- Drives a gripper's wedge rod by air, and by two springs that push it down. Datum: axis and the lower stop face, piston down.
- Travel: 9.53 mm up, to a fixed collar 27 across at z 25.
- Cylinder: 55 bore, z 21.3 to 37.5; an air hole begins at z 34.9, which the seal must not reach.
- Below it: a 50 bore up to z 19.5, for a guide ring 50 × 46.9 × 4.
- Seal: X-ring 48.9 × 2.62.
- Springs: outer 44 / 36 mm, upper seat z 37.5, fitted length 33.5; inner 34 / 27.6 mm, upper seat z 36, fitted length 32.
- Rod: 11.96 mm, end at z 10.5, with an M6 thread; the joint must be airtight.
- Load: 2.1 kN down; 8 bar proof.
- 1,000 a year, a cycle every few seconds.

Both springs need their seat at z 4, well below the seal, so the piston becomes a cup. I turn it from 7075 bar, mill out the spring pocket and anodise it.

- The cup is 44.6 inside and the hub 27 outside, so each centres one spring.
- The hub is 15.5 high. It meets the collar after 9.53 mm and ends the stroke there. A raised pad stops it below.
- The rim is 54.7 and the skirt 49.2 across, both clear of their bores. Only seal and guide ring touch.
- The seal's groove, 50.4 across, squeezes the X-ring by 12 %. It sits at z 23.3, so at the top of the stroke the ring still ends below the air hole.
- The rod enters a 12 mm pilot, 5 deep, cut in the same chucking as the seal groove.
- The M6 head and an 11 mm sealing washer lie in a 7.5 mm deep counterbore, 0.5 clear of the stop face.

CAD program (CadQuery, mm):

```python
"""Piston."""

import cadquery as cq
from math import radians, tan

JAW_STROKE = 8
RAMP = 40                                       # wedge ramps, from the axis
RATIO = tan(radians(RAMP))                      # jaw travel over piston travel
PISTON_STROKE = JAW_STROKE / RATIO
EDGE = 0.3
LEAD = 0.5                                      # lead-in chamfers
BORE_D = 55
COLLAR_D, COLLAR_Z = 27, 7.5                    # the fixed collar that ends the stroke; its height is over SEAM_Z
BUSH_BORE = 12
POT_H = 16
FLANGE_T = 5
SEAM_Z = POT_H + FLANGE_T
CAVITY_D, POT_FLOOR = 50, 3.5                   # guides the piston's skirt
PISTON_D, SKIRT_D, CUP_D, HUB_D = BORE_D - 0.3, CAVITY_D - 0.8, 44.6, COLLAR_D
PAD_H, CUP_FLOOR = 0.5, 4
SEAL_Z, RIM_H, SEAL_GROOVE_D, SEAL_GROOVE_W = 23.3, 5.4, 50.4, 3            # squeezes the X-ring by 12 %
RING_Z = 4
RING_GROOVE_D = 46.9
RING_GROOVE_W = 4.2
HUB_H = SEAM_Z + COLLAR_Z - POT_FLOOR - PISTON_STROKE           # the hub stops on the collar
PILOT_D, PILOT_DEPTH = BUSH_BORE, 5
PISTON_CLEAR = 6.6
PISTON_SINK = 11.5
PISTON_SINK_DEPTH = 7.5


def groove(diameter, width, z):
    """A ring that cuts a groove down to that diameter, centred on z."""
    return (
        cq.Workplane("XY", origin=(0, 0, z - width / 2))
        .circle(BORE_D / 2)
        .circle(diameter / 2)
        .extrude(width)
    )


r, skirt, cup, hub, low, high = PISTON_D / 2, SKIRT_D / 2, CUP_D / 2, HUB_D / 2, SEAL_Z - RIM_H / 2, SEAL_Z + RIM_H / 2

# stop pad, skirt with the groove of the guide ring, rim with the groove of the seal, spring pocket and hub
piston = (
    cq.Workplane("XZ")
    .polyline([
        (0, 0), (hub, 0), (hub + PAD_H, PAD_H), (skirt - LEAD, PAD_H), (skirt, PAD_H + LEAD), (skirt, low),
        (r - EDGE, low), (r, low + EDGE), (r, high - LEAD), (r - LEAD, high), (cup + LEAD, high), (cup, high - LEAD),
        (cup, CUP_FLOOR), (hub, CUP_FLOOR), (hub, HUB_H - LEAD), (hub - LEAD, HUB_H), (0, HUB_H),
    ])
    .close()
    .revolve(360, (0, 0), (0, 1))
    .cut(groove(RING_GROOVE_D, RING_GROOVE_W, RING_Z))
    .cut(groove(SEAL_GROOVE_D, SEAL_GROOVE_W, SEAL_Z))
)

# pilot for the rod, and the seat of its screw
piston = (
    piston
    .copyWorkplane(cq.Workplane("XY", origin=(0, 0, HUB_H)))
    .cskHole(PILOT_D, PILOT_D + 2 * LEAD, 90, PILOT_DEPTH)
    .faces("<Z").workplane()
    .cskHole(PISTON_SINK, PISTON_SINK + 2 * LEAD, 90, PISTON_SINK_DEPTH)
    .faces("<Z").workplane()
    .hole(PISTON_CLEAR, HUB_H)
)

result = piston
```
